- End cover of a robot's conveyor deck, over a belt drive; 100 a year.
- x outward from the deck's middle, z from its underside.
- It closes onto a flat frame at x 294: z 4.5 to 225.5, 519 wide at the foot, 550 at the top, corners R13.5. The frame's top edge is notched for the aerial at y 175: down to z 207.5, 53 wide at the notch's floor, 63 at the top.
- Pulleys behind it reach x 336. Nothing may pass x 375.
- M4 threads in frame tabs at x 308: on both sides at z 161, underneath at y ±200. The tabs bear on its inside.
- Emergency stop near (y −140, z 85): 22.3 hole with a 3.2 keyway; 40 head standing 39 above its panel. Its contacts reach 47 behind the panel's front, through a 54 hole in the frame. It must be easy to slap, but not to knock off.
- Aerial at y 175: M12 stud, 24 wide, 26 high; its top no higher than z 240.
- People and totes brush past.

A closed, rounded cover over 500 wide suits vacuum forming at this number; an injection mould would not. The material is 5 mm ABS sheet, about 4 after forming, painted. The frame's tabs bear on the inside, so the sheet is drawn over a raised tool, which makes that face the exact one.

The outer face lies at x 346, leaving 6 between the pulleys and the inside. The walls taper 3° and the edges are R6, so the cover leaves its tool and has no sharp corner for a passer-by.

The stop button sits in a cone-shaped dish 26 deep and 64 wide at its floor. Its head then stands 13 out: a flat hand reaches it, while a passing tote has only 13 to catch on, not 39. A notch 18 deep in the top edge lowers the aerial, whose top ends near z 237.

The screw holes are 5.2, for the spread of a formed part. The thinned corners need measuring on the first samples.

The model, in CadQuery:

```python
"""Rear housing."""

import math
import cadquery as cq

TRIM_GAP = 0.2                       # beyond a trimmed rim
COVER_HOLE = 5.2                                           # for M4, with room for the spread of forming and for warmth
DECK_H = 230
DECK_HALF_W = 280
DECK_LEAN = 4
DECK_R = 18
DECK_IN, DECK_OUT = 294, 346                               # faces of the end housings
HOUSING_WALL = 4
HOUSING_EDGE, HOUSING_DRAFT, NOTCH_R = 6, 3, 10            # rounded and tapered to leave the tool
NOTCH_Y, NOTCH_TOP, NOTCH_FLOOR, NOTCH_DEEP = 175, 56, 46, 18
HOUSING_SCREW_X, HOUSING_SCREW_Z = 308, 161                # heights on the deck count from its underside
HOUSING_SCREW_Y = 200                                      # underneath
DECK_STOP = (-140, 85)
DISH_R, DISH_DEEP, DISH_SLOPE = 32, 26, 25                 # the stop button's head stands 13 out of its dish, for a flat hand
BUTTON_HOLE, BUTTON_KEY, BUTTON_KEY_AT = 22.3, 3.2, 11.35  # IEC 60947-5-1, with its keyway
SIDES = (-1, 1)


def tan(degrees):
    return math.tan(math.radians(degrees))


def drill(body, seats, d, depth):
    """Holes that run from 1 above each seat against its normal."""
    for seat in seats:
        body = body.cut(cq.Workplane(seat).workplane(offset=1).circle(d / 2).extrude(-depth))
    return body


def deck_y(z, inset=0):
    return DECK_HALF_W - (DECK_H - z) * tan(DECK_LEAN) - inset * math.hypot(1, tan(DECK_LEAN))


def deck_outline(sx, inset):
    """An end housing's outline in y and z, with the aerial's notch."""
    low, top, floor = inset, DECK_H - inset, DECK_H - NOTCH_DEEP - inset
    slope = (NOTCH_TOP - NOTCH_FLOOR) / 2 / NOTCH_DEEP
    narrow = NOTCH_FLOOR / 2 + inset * (math.hypot(1, slope) - slope)
    wide, y = narrow + slope * NOTCH_DEEP, sx * NOTCH_Y
    points = [(-deck_y(low, inset), low, DECK_R - inset), (deck_y(low, inset), low, DECK_R - inset), (deck_y(top, inset), top, DECK_R - inset),
              (y + wide, top, NOTCH_R - inset), (y + narrow, floor, 3 + inset), (y - narrow, floor, 3 + inset), (y - wide, top, NOTCH_R - inset), (-deck_y(top, inset), top, DECK_R - inset)]
    outline = cq.Sketch().polygon([p[:2] for p in points + points[:1]])
    for u, v, r in points:
        outline = outline.reset().vertices(cq.NearestToPointSelector((u, v, 0))).fillet(r)
    return outline.reset()


def housing_body(sx, inset, past=0):
    """An end housing as a solid, inset from its skin; it runs on past its rim, or stops short of it if past is negative."""
    length = DECK_OUT - inset - DECK_IN + past
    rim = inset - past * tan(HOUSING_DRAFT)
    body = (
        cq.Workplane("YZ", origin=(sx * (DECK_IN - past), 0, 0))
        .placeSketch(
            deck_outline(sx, rim),
            deck_outline(sx, rim + length * tan(HOUSING_DRAFT)).moved(cq.Location(cq.Vector(0, 0, sx * length))),
        )
        .loft(ruled=True)
        .faces(">X" if sx > 0 else "<X").edges().fillet(HOUSING_EDGE - inset)
    )
    if sx > 0:
        r, floor = DISH_R + inset * tan(45 - DISH_SLOPE / 2), DECK_OUT - inset - DISH_DEEP
        dish = cq.Solid.makeCone(r, r + DISH_DEEP * tan(DISH_SLOPE), DISH_DEEP, cq.Vector(floor, *DECK_STOP), cq.Vector(1, 0, 0))
        body = body.cut(cq.Workplane(obj=dish))
        for x, radius in ((floor, HOUSING_EDGE + inset), (floor + DISH_DEEP, 2 * HOUSING_EDGE - inset)):
            body = body.edges(cq.NearestToPointSelector((x, *DECK_STOP))).fillet(radius)
    return body


def housing_seats(sx):
    sunk = (HOUSING_SCREW_X - DECK_IN) * tan(HOUSING_DRAFT)
    x, lean = sx * HOUSING_SCREW_X, math.radians(DECK_LEAN)
    sides = [cq.Plane((x, sy * deck_y(HOUSING_SCREW_Z, sunk), HOUSING_SCREW_Z), normal=(sx * tan(HOUSING_DRAFT), sy * math.cos(lean), -math.sin(lean))) for sy in SIDES]
    return sides + [cq.Plane((x, sy * HOUSING_SCREW_Y, sunk), normal=(sx * tan(HOUSING_DRAFT), 0, -1)) for sy in SIDES]


def aerial_seat(sx):
    half = (DECK_OUT - DECK_IN) / 2
    return cq.Plane((sx * (DECK_IN + half), sx * NOTCH_Y, DECK_H - NOTCH_DEEP - half * tan(HOUSING_DRAFT)), normal=(sx * tan(HOUSING_DRAFT), 0, 1))


def deck_stop_seat():
    return cq.Plane((DECK_OUT - DISH_DEEP, *DECK_STOP), xDir=(0, 1, 0), normal=(1, 0, 0))


sx = 1

cover = housing_body(sx, 0, -TRIM_GAP).cut(housing_body(sx, HOUSING_WALL, 5))
cover = drill(cover, housing_seats(sx), COVER_HOLE, HOUSING_WALL + 2)
cover = drill(cover, [aerial_seat(sx)], 12.5, HOUSING_WALL + 2)
if sx > 0:  # stop button
    button = (
        cq.Workplane(deck_stop_seat())
        .circle(BUTTON_HOLE / 2).extrude(-HOUSING_WALL)
        .moveTo(BUTTON_KEY_AT, 0).circle(BUTTON_KEY / 2).extrude(-HOUSING_WALL)
    )
    cover = cover.cut(button)

result = cover
```
